On each side of a rod's bearing a ring must keep the rod central in its fork. The bearing is a sealed spherical roller bearing, 50 × 90 × 28 mm, and sits on a 50.03 mm pin; its seals rock with the rod. From the bearing's side face to the fork's faced boss there are 16 mm.

A cover ring, fixed in the rod's eye, surrounds the space: its opening is 63.4 mm, widening to 80 mm for the 2 mm next to the bearing. The cover rocks with the rod, up to 70 degrees each way, and may tilt by 17 arcmin; our ring stays with the pin. The rod is handled as a unit before the pin goes in, and nothing may drop out of it then. No oil reaches this place, and some grit will. 1,000 a year.

Phosphor bronze, because the ring may creep against iron and steel with no oil, and it shouldn't seize. It is turned from tube.

The ring is 15.95 mm long, so it fills the 16 mm space with 0.05 mm to spare and the rod can hardly wander. Its bore is 50.1 mm, an easy slide for the pin. The body is 63 mm across and leaves 0.2 mm all round in the cover's opening. A tilt of 17 arcmin, up to 30 mm from the bearing's middle, shifts it by 0.15 mm, and the ring's play on the pin adds 0.035 mm, so the two only just stay apart.

Next to the bearing is a collar, 67 mm across and 1.2 mm thick. It lies in the cover's 2 mm recess and can't pass the 63.4 mm opening, so the ring stays in the rod until the pin is pressed through. But a flat face of that width would also cover the bearing's seal and could rub on it: a shoulder here may be about 58 mm across, and the collar is 67 mm. So the face is turned back by 0.5 mm outside 57 mm, and touches the inner ring alone; the tilt brings the seal only 0.17 mm nearer, which leaves 0.33 mm.

The model, in OpenSCAD:

```openscad
// Thrust ring. z = 0 is the bearing's middle; the ring begins at the bearing's side face, z = 14.

$fn = 180;

SLIP = 0.05;
EDGE = 0.5;  // chamfer on the outside corners, at most 0.4 of the shorter side

// BS2-2210-2RS, sealed spherical roller
// it aligns itself by 30 arcmin, and bears 108 kN at rest, where the rod gives 64 at most
BEARING_BORE = 50;
BEARING_WIDTH = 28;
BEARING_SHOULDER = 60;

THRUST_FACE = 30;
// the ring touches the bearing's inner ring up to this diameter, and is turned back so far beyond it, clear of the seal
INNER_RING_D = 57;
SEAL_GAP = 0.5;

bore_r = (BEARING_BORE + 0.1) / 2;
contact_r = INNER_RING_D / 2;
flange_r = (BEARING_SHOULDER + 7) / 2;
body_r = (BEARING_SHOULDER + 3) / 2;

z0 = BEARING_WIDTH / 2;
flange_z0 = z0 + SEAL_GAP;
flange_z1 = z0 + 1.7;
z1 = THRUST_FACE - SLIP;

contact_edge = min(EDGE, 0.4 * SEAL_GAP);
flange_edge = min(EDGE, 0.4 * (flange_z1 - flange_z0));

module section() {
    polygon([
        // contact face and the step clear of the seal
        [bore_r + EDGE, z0],
        [contact_r - contact_edge, z0],
        [contact_r, z0 + contact_edge],
        [contact_r, flange_z0],
        // flange
        [flange_r - flange_edge, flange_z0],
        [flange_r, flange_z0 + flange_edge],
        [flange_r, flange_z1 - flange_edge],
        [flange_r - flange_edge, flange_z1],
        // body
        [body_r, flange_z1],
        [body_r, z1 - EDGE],
        [body_r - EDGE, z1],
        // bore
        [bore_r + EDGE, z1],
        [bore_r, z1 - EDGE],
        [bore_r, z0 + EDGE]
    ]);
}

rotate_extrude() section();
```
